The rear axle of our tunnel rig rocks 8° each way on two trunnions, one ahead of it and one behind. Design the bearing housing that hangs each trunnion from the frame; we use 60 a year.

Take the axle's centre as datum. The trunnion is 79.8 in diameter, runs fore and aft, and ends 295 from the centre. A nipple on the axle feeds grease through it to the middle of its bush. The axle's casing ends at 225. A bronze bush for the trunnion is 50 long and 90 outside, with a 5 mm flange on the side of the casing. The frame's hanger plate has its near face at 281 and its lower edge 60 above the centre. It is 25 thick and has four 22 mm holes, at 42 to each side and at heights of 100 and 170.

The axle carries up to 15 t, shared by two housings. In low gear its wheels are driven with up to 63 kN m, and only the trunnions keep the axle from turning over backward. The axle must come out downward for repair. Mud and water reach everything.

A closed bore can't pass over the trunnion from below, so the housing slides on from its end and is then bolted to the hanger. Without the bolts, the axle drops out with its housings.

I cut it from 50 mm S355 plate. That thickness supports the whole bush, and fills the space from 231 to 281. The bush's flange then stands 1 mm from the casing.

At rest each housing carries 147 / 2 = 74 kN, so the bush sees 74,000 / (80 × 50) = 18.5 MPa. The drive adds a couple on the bushes' middles, which are 512 apart: 63 / 0.512 = 123 kN, up on one housing and down on the other. Braking turns it round. So either housing may carry 74 + 123 = 197 kN, and its bush 197,000 / (80 × 50) = 49 MPa, which greased phosphor bronze stands in short pulls at so slow a rock. Each of the four bolts then takes 49 kN, about half of what an M20 of grade 10.9 may carry in shear. Round the reamed 90 mm bore the eye has a radius of 74, which leaves 29 of steel. From there the sides run up to a top 148 wide and 210 above the centre.

The four M20 holes are tapped right through, so no nuts have to be held between housing and casing, and a 60 mm bolt through the hanger still has 35 of thread. The plate is painted.

CAD program (CadQuery, mm):

```python
"""Trunnion plate. The origin is on the trunnion's axis, in the middle of the plate's thickness, 256 from the axle's centre; y runs fore and aft, and z is up."""

import cadquery as cq

TRUNNION_T = 50
TRUNNION_BOLTS = [(x, z) for x in (-42, 42) for z in (100, 170)]
LEAD_IN = 1
BUSHES = {40: (50, 40), 60: (72, 60), 80: (90, 50)}  # pin: seat, length

t = TRUNNION_T

result = (
    cq.Workplane("XZ")
    .moveTo(-74, 0)
    .threePointArc((0, -74), (74, 0))
    .lineTo(74, 210)
    .lineTo(-74, 210)
    .close()
    .pushPoints([(0, 0)])
    .circle(BUSHES[80][0] / 2)
    .pushPoints(TRUNNION_BOLTS)
    .circle(20 / 2)
    .extrude(t / 2, both=True)
    # a lead-in at each mouth of the reamed hole
    .edges("%CIRCLE")
    .edges(cq.selectors.RadiusNthSelector(1))
    .chamfer(LEAD_IN)
)
```
